- What it is: the upper tail skin of a small delivery vehicle, glossy black, with nothing mounted on it.
- Datum: vehicle centre on the road; x across, y to the rear, z up.
- Outer surface on the centre line: an arc through (y, z) = (1280, 500), (1256, 1050) and (1195, 1425), blended into the roof with a radius of 360. Across, it falls 15 mm from the middle to x = ±385, then runs flat to the edge.
- Side skins begin at x = ±419, the roof at z = 1322, the lamp panel ends at z = 688. Leave 4 mm seams.
- Support: two aluminium tubes, 30 mm wide, centred on x = ±404. Their faces lie 6 mm inside the outer surface at the flat edges.
- Loads: wind at 50 km/h, knocks and leaning hands.
- Sun, from frost to a skin 40 K hotter than when fitted.
- 500 a year.

The surface curves both ways, so bent flat sheet won't follow it. At 500 a year an injection mould of this size doesn't pay, while a one-sided thermoforming mould does. The part has no undercut and pulls straight off to the rear.

I choose polycarbonate because the tail gets knocked, and it dents or flexes where brittle plastics crack. It starts as 4 mm sheet and finishes at 3 mm. The sheet must have a co-extruded UV-resistant layer on its outer face, or the sun takes its gloss and then its toughness.

The tubes lie 6 mm inside the surface. The wall takes 3, and the other 3 are an elastic adhesive bead. The sun heats the panel first, and the tubes lie in its shade. If they stay cool, the 830 mm panel outgrows them over 40 K by about 65e-6 x 830 x 40 = 2.2 mm, or 1.1 mm at each side, which the bead takes in shear. Screws would need slots and would show.

The panel is trimmed square to x = ±415 and from z = 692 to 1318, which gives the 4 mm seams. The flat borders make the bead equally thick across its width.

On the two upright tubes alone, the panel would be too soft for a leaning hand. It spans 778 mm between them, its lower edge is free, and its 15 mm crown lies flat once the sides spread by 8/3 x 15² / 778 = 0.8 mm, or 0.4 mm each, which is less than the bead gives in the sun. I estimate that 100 N at the middle of the lower edge would push it in by more than 15 mm. So I ask the frame's designer for four aluminium cross tubes, 30 x 30 x 3 and 778 long, welded between the upright ones and flush with their faces, behind the panel at z = 710, 870, 1030 and 1300. They add 2.7 kg. Along each lies a strip of firm polyethylene foam, cut to the crown: 18 mm thick in the middle and 3 at the ends. It must give no more than 10% at 50 kPa.

A hand that puts 100 N on 80 mm of a strip presses it with 100 / (30 x 80) = 0.042 MPa, or 42 kPa, so the foam gives at most 1.8 mm. The tube bends by 100 x 778³ / (48 x 70000 x 39900) = 0.4 mm. That makes about 2 mm at the lower and the upper edge. Between the lower three tubes 130 mm of skin are unbacked, and bend by at most 0.185 x 100 x 130² / (2300 x 3³) = 5 mm more, taken as flat and hinged at the strips. From about z = 1150 up, the radius of 360 stiffens the skin, so there the fourth tube has only the edge to back. The frame doesn't have these tubes yet. Until it does, the panel is too soft for a leaning hand, and must not be made. The model holds only the panel, whose shape stays the same with these tubes.

The model, in CadQuery:

```python
"""Rear panel."""

from math import degrees, sqrt
import cadquery as cq

X = cq.Vector(1, 0, 0)
FAR = 2000
HALF_WIDTH = 485
BELT_Z = 688
WALL = 3
GAP = 4
UPPER_Z = BELT_Z + GAP
ROOF_LINE = ((-1060, 1420), (100, 1497), (1195, 1425))
TAIL_LINE = (ROOF_LINE[2], (1256, 1050), (1280, 500))
TAIL_R = 360
CROWN, CROWN_X, CROWN_TURN_X, HOOP_R = 15, 385, 320, 70
PANEL_X = HALF_WIDTH - HOOP_R
ROOF_SEAM_Z = 1320


def side_arc(line):
    """Centre and radius of an arc of the side profile."""
    arc = cq.Edge.makeThreePointArc(*(cq.Vector(0, y, z) for y, z in line))
    return arc.arcCenter(), arc.radius()


def crown_turn(inset):
    """Where the crown turns towards the flat land."""
    both_radii = (CROWN_X**2 + CROWN**2) / (2 * CROWN)
    radius = both_radii * CROWN_TURN_X / CROWN_X
    lean = CROWN_X / both_radii
    return (radius - inset) * lean, (radius - inset) * sqrt(1 - lean**2) - radius


def skin(centre, radius, first, last):
    """The wall across the body, a crown with a flat land for the bond at each side, turned about an arc's centre."""
    first = first.normalized()
    plane = cq.Plane(centre + first * radius, X, X.cross(first))
    outer_x, outer_y = crown_turn(0)
    inner_x, inner_y = crown_turn(WALL)
    return (
        cq.Workplane(plane)
        .moveTo(-PANEL_X, -CROWN)
        .lineTo(-CROWN_X, -CROWN)
        .tangentArcPoint((-outer_x, outer_y), relative=False)
        .threePointArc((0, 0), (outer_x, outer_y))
        .tangentArcPoint((CROWN_X, -CROWN), relative=False)
        .lineTo(PANEL_X, -CROWN)
        .lineTo(PANEL_X, -CROWN - WALL)
        .lineTo(CROWN_X, -CROWN - WALL)
        .tangentArcPoint((inner_x, inner_y), relative=False)
        .threePointArc((0, -WALL), (-inner_x, inner_y))
        .tangentArcPoint((-CROWN_X, -CROWN - WALL), relative=False)
        .lineTo(-PANEL_X, -CROWN - WALL)
        .close()
        .revolve(degrees(first.getAngle(last)), (0, -radius, 0), (1, -radius, 0))
    )


roof_centre, roof_radius = side_arc(ROOF_LINE)
tail_centre, tail_radius = side_arc(TAIL_LINE)

# The rounded corner between roof and tail touches both arcs from inside
between = tail_centre - roof_centre
from_roof, from_tail = roof_radius - TAIL_R, tail_radius - TAIL_R
along = (from_roof**2 - from_tail**2 + between.Length**2) / (2 * between.Length)
direction = between.normalized()
corner_centre = (
    roof_centre
    + direction * along
    + direction.cross(X) * sqrt(from_roof**2 - along**2)
)

tail_end = cq.Vector(0, *TAIL_LINE[2])
tail = skin(tail_centre, tail_radius, tail_end - tail_centre, corner_centre - tail_centre)
corner = skin(corner_centre, TAIL_R, corner_centre - tail_centre, corner_centre - roof_centre)

limits = cq.Workplane("XY", origin=(0, 0, UPPER_Z)).box(
    2 * HALF_WIDTH, FAR, ROOF_SEAM_Z - GAP / 2 - UPPER_Z, centered=(True, False, False)
)

result = tail.union(corner).intersect(limits)
```
